The junction box at the rear of a robot's iron base is open on top, so that a fitter can reach the cable clamp inside. This part closes it.

- Datum: the middle of the box's milled top face, which is 150 mm long (x) and 136 mm wide (y).
- Opening in that face: 112 × 102 mm, corners of 10 mm.
- M5 threads, 10 mm deep, at (±65, ±59), (0, ±59) and (±65, 0).
- A flat rubber gasket, 0.8 mm thick when squeezed, lies between.
- An 8 mm gauge bore at (-91, 0) must stay free.
- Factory floor, dust and splashing water, IP54.
- It comes off for service and goes back on the same gasket.
- Quantity: 1,000 a year.

A flat lid is all this asks for, so I laser-cut it from 2 mm S235 and paint it against splashes. There are no bends and no tooling.

The outline is 148 × 136 mm with 9 mm corners. It leaves 1 mm of the face free at each end and is flush at the sides, which gives a sealing land 17 to 18 mm wide round the opening. The end toward the gauge bore stops at 74 mm, well short of it.

All eight threads are used. With the corners alone the sheet would span up to 130 mm between screws and could lift off the gasket in the middle; with eight the longest span is 65 mm. The holes are 5.5 mm, so that the lid drops on without fitting. An M5 × 10 screw passes 2.8 mm of lid and gasket and has about 7 mm of thread left in the iron.

The part in CadQuery (millimetres):

```python
"""Base cover. The origin is the middle of its underside, which the gasket holds 0.8 mm above the box's top face."""

import cadquery as cq

CLEAR = {3: 3.4, 4: 4.5, 5: 5.5, 6: 6.6, 8: 9, 10: 11}
JUNCTION = (185, 335, 68, 158)  # the box, measured from the robot's upright axis and the foot of its base: from x, to x, half width, top
JUNCTION_SHEET = 2
BASE_COVER = (JUNCTION[1] - JUNCTION[0] - 2, 2 * JUNCTION[2], 9)


def corners(length, width):
    return tuple((x * length / 2, y * width / 2) for x, y in ((-1, -1), (1, -1), (1, 1), (-1, 1)))


JUNCTION_SCREWS = (*corners(130, 118), (0, -59), (0, 59), (-65, 0), (65, 0))

length, width, radius = BASE_COVER
cover = (
    cq.Workplane("XY")
    .rect(length, width)
    .extrude(JUNCTION_SHEET)
    .edges("|Z")
    .fillet(radius)
    .faces(">Z")
    .workplane(origin=(0, 0, 0))
    .pushPoints(JUNCTION_SCREWS)
    .hole(CLEAR[5])
)

result = cover
```
